Two of these guard a drone's flight camera and carry the front of its roof. One design must serve both sides. Datum: x forward from the flight stack centre, z up from the bottom plate's underside, in mm.

- Seats, with M3 screws on the part's mid-plane: foot at x 77.3, z 2.4; leg at x 29.8, z 9.8; roof at x 33.5 and 67, z 34.8. The screws enter 3.6, 4.2 and 4.1.
- The roof plate ends at x 71.8.
- The camera has two M2 side screws: one at (74.2, 19.7), the other 6.2 away, above and behind. Tilt is at least 30°.
- A printed insert must seat in the inner face, locked against turning, to centre the camera.
- A crash pushes the foremost point rearward with 200 N.
- Outdoors, wet grass.
- 1,200 a year.

Threads in the edges and a 200 N knock call for metal. A 5 mm plate leaves 1 mm beside each M3 thread.

The nose point stands 10.2 mm above the foot. There the bar is 4.2 mm deep, and the screw hole leaves 2 mm of its thickness: 200 × 10.2 / 5.88 mm³ = 347 MPa. 6061 would yield, so the part is 7075-T6, milled and anodised against the wet.

The front leans back 27° and is a 5 mm strut. Behind it a raked window is recessed 1.5 mm in both faces, which leaves a 2 mm web. Recessing both faces lets one piece serve either side. The web has two holes and an arc slot for the camera's screws, with 37° of travel. A slot above the web takes the insert's key.

The leg and rear roof threads are blind, and deeper than their screws reach, so the screws clamp before they bottom.

CAD program (CadQuery, mm):

```python
"""Cage side, drawn lying flat: x is the brief's x, y is the brief's z, and z here runs through the thickness."""

from math import cos, radians, sin
import cadquery as cq

M3 = 3.0
M3_PITCH = 0.5
M2_CLEAR = 2.2
PLATE_T = 2.4
ARM_T = 5.0  # two such sheets, pressed together with 0.2 of prepreg
STANDOFF_L = 25.0
ARM_Z = PLATE_T
REAR_Z = ARM_Z + ARM_T
DECK_Z = REAR_Z + PLATE_T
TOP_Z = DECK_Z + STANDOFF_L
CORNER_R = 1.1
CAGE_Y = 13.7
CAGE_LEG = (29.8, CAGE_Y)
CAGE_FOOT = (77.3, CAGE_Y)
RAIL_SCREWS = [(33.5, CAGE_Y), (67.0, CAGE_Y)]
M3_TAP_DRILL = M3 - M3_PITCH
CAGE_T = 5.0
RAIL_Z = TOP_Z - 4.2
CAGE_NOSE = (90.8, 12.2, 2.0)
CAGE_OUTLINE = [
    (26.0, TOP_Z, 0), (29.0, 29.3, 3.0), (26.0, DECK_Z, 0), (32.4, DECK_Z, 0), (34.7, 26.0, 3.0), (39.3, RAIL_Z, 3.0),
    (61.5, RAIL_Z, 2.0), (75.1, 4.8, 1.6), (73.2, ARM_Z, 0), (80.0, ARM_Z, 2.0), CAGE_NOSE, (78.0, 37.0, 2.0),
    (72.4, 37.0, 0.5), (72.4, TOP_Z),
]
CAGE_WINDOW = [(63.6, RAIL_Z, 0.9), (75.4, RAIL_Z, 0.9), (84.7, 12.8, 1.6), (76.8, 5.6, 1.6)]
KEY_SLOT_H = 2.0
WEB_EDGE, WEB_SLOPE = (76.0, 16.5), 42.0  # a point on the web's lower edge, and its angle
WEB_RECESS, WEB_CORNER_R = 1.5, 0.8  # the inner recess seats the camera insert
CAMERA_PIVOT = (74.2, 19.7)
CAMERA_HOLE_REACH, CAMERA_ARC_R = 3.2, 6.2
CAMERA_ARC = (100.0, 137.0)
CAGE_THREADS = [
    (RAIL_SCREWS[0][0], TOP_Z, -1, 5.5, 7.0),
    (RAIL_SCREWS[1][0], TOP_Z, -1, 5.2, 5.5),
    (CAGE_LEG[0], DECK_Z, 1, 6.0, 7.5),
    (CAGE_FOOT[0], ARM_Z, 1, 7.0, 8.0),  # runs out into the lower opening, for the tap
]
CAGE_CHAMFER = 0.25


def outline(corners, radius=CORNER_R):
    """A sketch through the corners, each rounded by its own radius or the common one."""
    points = [c[:2] for c in corners]
    radii = [c[2] if len(c) > 2 else radius for c in corners]
    shape = cq.Sketch().polygon([*points, points[0]])
    for (x, y), r in zip(points, radii):
        if r:
            shape = shape.vertices(cq.NearestToPointSelector((x, y, 0))).fillet(r).reset()
    return shape


def step(start, length, angle):
    return (start[0] + length * cos(radians(angle)), start[1] + length * sin(radians(angle)))


def crossing(start, end, point, angle):
    """Where the side from start to end meets the line through point at the angle."""
    nx, ny = step((0, 0), 1, angle + 90)
    a = (start[0] - point[0]) * nx + (start[1] - point[1]) * ny
    b = (end[0] - point[0]) * nx + (end[1] - point[1]) * ny
    t = a / (a - b)
    return (start[0] + t * (end[0] - start[0]), start[1] + t * (end[1] - start[1]))


def camera_holes():
    """Two holes and an arc slot for the camera's M2 side screws."""
    first, last = CAMERA_ARC
    middle = (first + last) / 2
    r = M2_CLEAR / 2
    inner, outer = CAMERA_ARC_R - r, CAMERA_ARC_R + r
    holes = (
        cq.Workplane("XY")
        .pushPoints([CAMERA_PIVOT, step(CAMERA_PIVOT, CAMERA_HOLE_REACH, last)])
        .circle(r)
        .extrude(CAGE_T)
    )
    slot = (
        cq.Workplane("XY")
        .moveTo(*step(CAMERA_PIVOT, outer, first))
        .threePointArc(step(CAMERA_PIVOT, outer, middle), step(CAMERA_PIVOT, outer, last))
        .threePointArc(step(step(CAMERA_PIVOT, CAMERA_ARC_R, last), r, last + 90), step(CAMERA_PIVOT, inner, last))
        .threePointArc(step(CAMERA_PIVOT, inner, middle), step(CAMERA_PIVOT, inner, first))
        .threePointArc(step(step(CAMERA_PIVOT, CAMERA_ARC_R, first), r, first - 90), step(CAMERA_PIVOT, outer, first))
        .close()
        .extrude(CAGE_T)
    )
    return holes, slot


def cage_openings():
    """The key slot above the web and the opening below it."""
    top_left, top_right, low_right, low_left = CAGE_WINDOW
    web_top = (0, RAIL_Z - KEY_SLOT_H)
    key_slot = [
        top_left,
        top_right,
        crossing(top_right, low_right, web_top, 0),
        crossing(top_left, low_left, web_top, 0),
    ]
    opening = [
        crossing(top_left, low_left, WEB_EDGE, WEB_SLOPE),
        crossing(top_right, low_right, WEB_EDGE, WEB_SLOPE),
        low_right,
        low_left,
    ]
    return [outline(key_slot, WEB_CORNER_R), outline(opening, WEB_CORNER_R)]


part = (
    cq.Workplane("XY")
    .placeSketch(outline(CAGE_OUTLINE))
    .extrude(CAGE_T)
    .faces("<Z or >Z")
    .edges()
    .chamfer(CAGE_CHAMFER)
)

recess = cq.Workplane("XY").placeSketch(outline(CAGE_WINDOW)).extrude(WEB_RECESS)
part = part.cut(recess).cut(recess.translate((0, 0, CAGE_T - WEB_RECESS)))

for opening in cage_openings():
    part = part.cut(cq.Workplane("XY").placeSketch(opening).extrude(CAGE_T))
for hole in camera_holes():
    part = part.cut(hole)

for x, height, way, thread, drilled in CAGE_THREADS:
    mouth = cq.Plane(origin=(x, height, CAGE_T / 2), xDir=(1, 0, 0), normal=(0, way, 0))
    part = part.cut(cq.Workplane(mouth).circle(M3 / 2).extrude(thread))
    part = part.cut(cq.Workplane(mouth).circle(M3_TAP_DRILL / 2).extrude(drilled))

result = part
```
